This wheel takes a pool robot's drive from the motor pinion to the track, and on one side it also works a brush lever. It turns at 35 rpm with 2.7 N m, 4.4 N m at peak, in water with sand in it.

Distances are from the body's wall, along the wheel's axis. A fixed 8 mm steel stub carries the wheel, with room from 1 to 46 mm. The pinion has 17 teeth of module 2 and 20 degrees, lies 56 mm above the axis and spans 11.5 to 19.5 mm. The track spans 23 to 45 mm. Its inner teeth have 9.46 mm pitch, on a pitch line of 48.2 mm radius, and are 3 mm high, 5.6 mm wide at the root and 3.2 mm at the tip. The lever's fork stands 6 mm out, is 30.6 mm wide and needs 8 mm of stroke each way. Make 20,000 a year from one design for both sides.

A 56 mm centre distance at module 2 leaves 39 teeth for this gear, and the track's pitch line leaves 32 for the wheel. I mould both in one piece with the brush's eccentric, so no joint has to carry the torque.

Acetal runs wet on steel and hardly swells, which keeps the 0.3 mm backlash open. At peak the gear teeth see 4.4 N m / 39 mm = 113 N over 7.5 mm of common width, about 20 MPa.

A 101 mm flange between gear and track wheel stops the track from creeping inward, and the mould parts there. The track teeth are bevelled at the outer end so that the track slides on. The eccentric is 30 mm across and 8 mm off centre. Both faces are cored out, with eight spokes on the track side, to keep the walls even. The 8.3 mm bore is cored from both ends and then drilled, because draft over 44 mm would spoil the bearing.

CAD program (CadQuery, mm):

```python
"""Large gear. Spur gear, flange and track wheel in one, with the brush's eccentric on its inner face.

X runs along the wheel's axis from the robot's middle; the body's wall lies at X = 162.
"""

import math
import cadquery as cq

DRAFT = 0.75
ROOT_R = 1.2
AXLE_D = 8
AXLE_Y = 168
FOAM_D = 105
AXLE_Z = FOAM_D / 2
TRACK_X = (185, 207)
TRACK_BAND = 3
TRACK_TOOTH = 3
LUG_H = 3.5
PULLEY_TEETH = 24
WHEEL_TEETH = 32
TRACK_TEETH = 98
PLAY = 0.3  # wet plain bearings, on the diameter
MODULE = 2
GEAR_TEETH = 39
BACKLASH = 0.3
GEAR_Z, GEAR_X = 76, (174, 182)
STUB_D = 8
STUB_X = (158.5, 163, 216)
ECCENTRIC_D, THROW, ECCENTRIC_ANGLE = 30, 8, 33
GUIDE_Y = 65
GUIDE_Z = 105
GUIDE_D = 30
FORK_X = 168


def across(x):
    """Workplane at x, with Y to the right and Z up."""
    return cq.Workplane("YZ", origin=(x, 0, 0))


def lean(height, draft=DRAFT):
    return height * math.tan(math.radians(draft))


def peg(at, way, length, d, draft=DRAFT):
    """A boss, pin or hole that is d across at its start and narrows by its draft."""
    return cq.Solid.makeCone(d / 2, d / 2 - lean(length, draft), length, cq.Vector(*at), way)


def turned(*profile):
    """A round body about the X axis from its half section, given as (radius, x)."""
    return cq.Workplane("XZ").polyline([(x, r) for r, x in profile]).close().revolve(360, (0, 0, 0), (1, 0, 0))


def tapered(outline, length, draft=0.55):
    """A body that rises along X from its outline and narrows by its draft, with sharp corners."""
    foot = outline.val()
    top = foot.offset2D(-lean(length, draft), "intersection")[0].translate(cq.Vector(length, 0, 0))
    return cq.Workplane(obj=cq.Solid.makeLoft([foot, top], True))


def polar(r, angle):
    return r * math.cos(math.radians(angle)), r * math.sin(math.radians(angle))


X = cq.Vector(1, 0, 0)


def track_radii(pitch):
    return PULLEY_TEETH * pitch / (2 * math.pi), WHEEL_TEETH * pitch / (2 * math.pi)


def track_runs(pitch):
    """Slopes of the runs before and after a guide roller, and the lengths of half the loop: wheel, run, guide, run, pulley, lower run."""
    small, large = track_radii(pitch)
    first, second = (GUIDE_Y, GUIDE_Z - GEAR_Z), (AXLE_Y - GUIDE_Y, GUIDE_Z - AXLE_Z)
    down = math.atan2(*first) - math.acos((large + GUIDE_R) / math.hypot(*first))
    out = math.acos((small + GUIDE_R) / math.hypot(*second)) - math.atan2(*second)
    free = lambda centres, r: math.sqrt(math.hypot(*centres) ** 2 - (r + GUIDE_R) ** 2)
    return (down, out), (large * down, free(first, large), GUIDE_R * (down - out), free(second, small), small * (math.pi - out), AXLE_Y)


GUIDE_R = GUIDE_D / 2 + LUG_H + TRACK_BAND / 2  # the guide rollers press on the lugs, and wrap the track round 8 of the wheel's teeth
TRACK_PITCH = 9
for _ in range(12):  # a whole number of teeth closes the loop
    TRACK_PITCH = 2 * sum(track_runs(TRACK_PITCH)[1]) / TRACK_TEETH
PULLEY_R, WHEEL_R = track_radii(TRACK_PITCH)


def sprocket(teeth, radius):
    """The outline of the teeth that take the track, with a gap at the top."""
    tip, points = radius - TRACK_BAND / 2 - 0.03, []
    root = tip - TRACK_TOOTH - 0.4
    for a in (90 + 360 * (k + 0.5) / teeth for k in range(teeth)):
        points += [polar(r, a + math.degrees(w / r)) for r, w in ((root, -2), (tip, -1), (tip, 1), (root, 2))]
    return points


def tooth_lead(radius):
    """What is bevelled off a sprocket's end, so that the track slides on."""
    tip, end = radius - TRACK_BAND / 2, TRACK_X[1]
    return turned((tip - 2.5, end), (tip + 0.5, end - 3), (tip + 0.5, end))


def involute(plane, teeth, first):
    """A spur gear's outline, with one tooth at the angle "first"."""
    pitch, pressure = MODULE * teeth / 2, math.radians(20)
    base, tip, root = pitch * math.cos(pressure), pitch + MODULE, pitch - 1.25 * MODULE
    roll = lambda r: math.tan(math.acos(base / r)) - math.acos(base / r)
    half = lambda r: math.degrees((math.pi * MODULE / 2 - BACKLASH / 2) / (2 * pitch) + roll(pitch) - roll(max(r, base)))
    start = max(base, root + 0.5)
    middle = (start + tip) / 2
    foot = half(start) + math.degrees(0.35 / root)
    wire = plane
    for k in range(teeth):
        a = first + 360 * k / teeth
        wire = wire.lineTo(*polar(root, a - foot)) if k else wire.moveTo(*polar(root, a - foot))
        wire = (
            wire.lineTo(*polar(start, a - half(start)))
            .threePointArc(polar(middle, a - half(middle)), polar(tip, a - half(tip)))
            .lineTo(*polar(tip, a + half(tip)))
            .threePointArc(polar(middle, a + half(middle)), polar(start, a + half(start)))
            .lineTo(*polar(root, a + foot))
        )
    return wire.close()


def spokes(x, length, inner, outer, count):
    """Radial ribs that stand on the plane at x."""
    rib = tapered(across(x).center((inner + outer) / 2, 0).rect(outer - inner, 1.8), length)
    ribs = rib
    for k in range(1, count):
        ribs = ribs.union(rib.rotate((0, 0, 0), (1, 0, 0), 360 * k / count))
    return ribs


def bearing_bore(start, end):
    """A plain bearing for an 8 mm axle, drilled to size."""
    r = (AXLE_D + PLAY) / 2
    return turned((0, start), (r + 0.5, start), (r, start + 0.5), (r, end - 0.5), (r + 0.5, end), (0, end))


web, face, end = GEAR_X[1], TRACK_X[0] - 0.5, TRACK_X[1]
rim, bore = WHEEL_R - 6.9, (STUB_D + PLAY) / 2
hub, cam = STUB_X[1] + 0.4, polar(THROW, ECCENTRIC_ANGLE)
rib_h = 14


def is_root(edge):
    """The corners round the ribs, and the closed ones on the web's inner face."""
    p = edge.positionAt(0.5)
    if math.hypot(p.y, p.z) > rim + 0.5:
        return False
    if abs(p.x - web) < 0.01:
        return edge.IsClosed()
    if abs(p.x - face - rib_h) < 0.01:
        return edge.Length() < 5  # the ends of a rib's top, not its long edges
    return face - 0.01 < p.x < face + rib_h


part = (
    involute(across(GEAR_X[0]), GEAR_TEETH, 90)
    .extrude(web - GEAR_X[0])
    .cut(peg((GEAR_X[0], 0, 0), X, web - GEAR_X[0], MODULE * (GEAR_TEETH - 4.4)))
    .union(across(web).circle(WHEEL_R + 2.5).extrude(face - web))
    .union(tapered(across(face).polyline(sprocket(WHEEL_TEETH, WHEEL_R)).close(), end - face))
    .cut(peg((end, 0, 0), -X, end - face, 2 * rim))
    .cut(tooth_lead(WHEEL_R))
    .union(spokes(face, rib_h, bore + 1, rim + 0.8, 8))
    .union(peg((web, *cam), -X, web - hub - 0.3, ECCENTRIC_D + lean(web - FORK_X, 0.55) * 2, 0.55))
    .cut(peg((hub, *cam), X, web - hub, ECCENTRIC_D - 4.6, 0.55))
    .union(turned((0, hub), (bore + 2.1, hub), (bore + 2.3, web), (bore + 2.5, face), (bore + 2.2, end + 0.5), (0, end + 0.5)))
)
part = part.edges().filter(is_root).fillet(ROOT_R)

result = part.cut(bearing_bore(hub, end + 0.5))
```
